Something has to press a rubber mud flap evenly against the mudguard of a barn robot, so that it doesn't tear off at its screws.

- The flap is 310 mm wide and 6 mm thick, and hangs from its top edge.
- Three M6 flange bolts with thread lock pass through it in a row, 20 mm below that edge: one in the middle and one 120 mm to each side. They screw into an aluminium bar behind the flap.
- The tyre throws slurry at the flap, and it sometimes drags over a heap.
- The bolts go in from the tyre's side, where the tyre leaves only 20 mm in front of the strip. The mudguard lifts off with the flap on it.
- Expect ammonia, wet manure and hosing. The farm replaces flaps itself and will use this piece again.

Quantity: two per robot, 200 a year.

Bolt heads alone would hold the rubber at three spots, and it would tear there. A stiff strip spreads the clamping over the flap's whole 310 mm.

The bolts stand 120 mm apart, so the strip has to bridge that without bowing. I choose 8 mm aluminium, 30 mm wide, with the holes on its centreline. Its ends reach 35 mm past the outer bolts, to the flap's edges. The upper edge stays 5 mm below the flap's top, so the rubber stands proud all along.

Draw the bolts up to about 1 N m only, and let the thread lock keep them there. Each then pulls 1 / (0.2 x 0.006) = 830 N. Spread over 120 mm, that gives a moment of 830 x 120 / 12 = 8300 N mm, or 33 MPa beside a hole, and 5052-H32 bears at least 160 MPa. The strip bows by about 0.04 mm. The usual 10 N m for an M6 bolt would bend it for good.

The rubber sets this thickness. Under 830 / (120 x 30) = 0.23 MPa, 6 mm of rubber with a modulus of about 5 MPa gives by 0.3 mm at most. A 4 mm strip would bow by as much, and leave little pressure midway between the bolts. A lower torque would shrink both alike. At 8 mm the strip is eight times as stiff, and its 0.04 mm cost about a seventh of the pressure midway. Rubber that friction keeps from spreading gives less, and the pressure there falls further: to about half the mean if the rubber can't slip at all, reckoned as a beam on an elastic bed.

I ask the mudguard's designer for M6 x 20 bolts in place of M6 x 16. They pass 8 mm of strip and 6 mm of rubber, and hold 6 mm deep in the bar. The thicker strip takes 4 mm of the 20 mm before the tyre, and leaves 16 mm for the bolts' 6.6 mm heads.

Aluminium 5052-H32 suits wet manure and matches the bar behind. Holes of 6.6 mm let the M6 bolts find their threads through the rubber. The 3 mm radii blunt only the strip's four corners, and the flap folds over the long lower edge when the robot backs across a heap. Left sharp, that edge would cut the rubber, so the strip has a 0.5 mm chamfer round both faces, made before coating. It is laser-cut flat and powder coated, and comes off with the three bolts once the mudguard is lifted off.

The part in build123d (millimetres):

```python
"""Flap strip. x runs along the flap from its middle, y up from the ground: the flap's top edge is at y = 330."""

from build123d import *

CLEAR = {3: 3.4, 4: 4.5, 5: 5.5, 6: 6.6, 8: 9, 10: 11, 12: 13.5, 16: 16.5, 24: 25}  # clearance holes by thread
FLAP_Y = (420, 730)
FLAP_SCREW_Z = 310
FLAP_SCREWS = (-120, 0, 120)
FLAP_STRIP = (30, 8)
STRIP_EDGE = 0.5  # chamfer round both faces, so that the strip doesn't cut the rubber that folds over it


def length(span):
    return span[1] - span[0]


def rounded(corners):
    """A face through corners (x, y) or (x, y, radius)."""
    if sum(a[0] * b[1] - b[0] * a[1] for a, b in zip(corners, [*corners[1:], corners[0]])) < 0:
        corners = corners[::-1]
    with BuildSketch() as sketch:
        Polygon(*[c[:2] for c in corners], align=None)
        for x, y, radius in (c for c in corners if len(c) == 3):
            fillet(sketch.vertices().sort_by_distance((x, y, 0))[0], radius)
    return sketch.sketch


def between(xs, ys, radius=None):
    """A rectangle between two x and two y."""
    return rounded([(xs[i], ys[k], radius) if radius else (xs[i], ys[k]) for i, k in ((0, 0), (1, 0), (1, 1), (0, 1))])


def holes(d, centres):
    """Round holes in the sketch at hand."""
    with Locations(*centres):
        Circle(d / 2, mode=Mode.SUBTRACT)


def plate(face, thickness, *drilled):
    """A flat piece: its outline, and (diameter, centres) for each size of hole."""
    with BuildPart() as piece:
        with BuildSketch():
            add(face)
            for d, centres in drilled:
                holes(d, centres)
        extrude(amount=thickness)
    return piece.part


FLAP_HOLES = [(y, FLAP_SCREW_Z) for y in FLAP_SCREWS]

wide, thick = FLAP_STRIP

with BuildPart() as strip:
    add(plate(between((-length(FLAP_Y) / 2, length(FLAP_Y) / 2), (FLAP_SCREW_Z - wide / 2, FLAP_SCREW_Z + wide / 2), 3), thick, (CLEAR[6], FLAP_HOLES)))
    chamfer(strip.edges().filter_by(Axis.X), STRIP_EDGE)  # from the long edges it runs on round the corners

result = strip.part
```
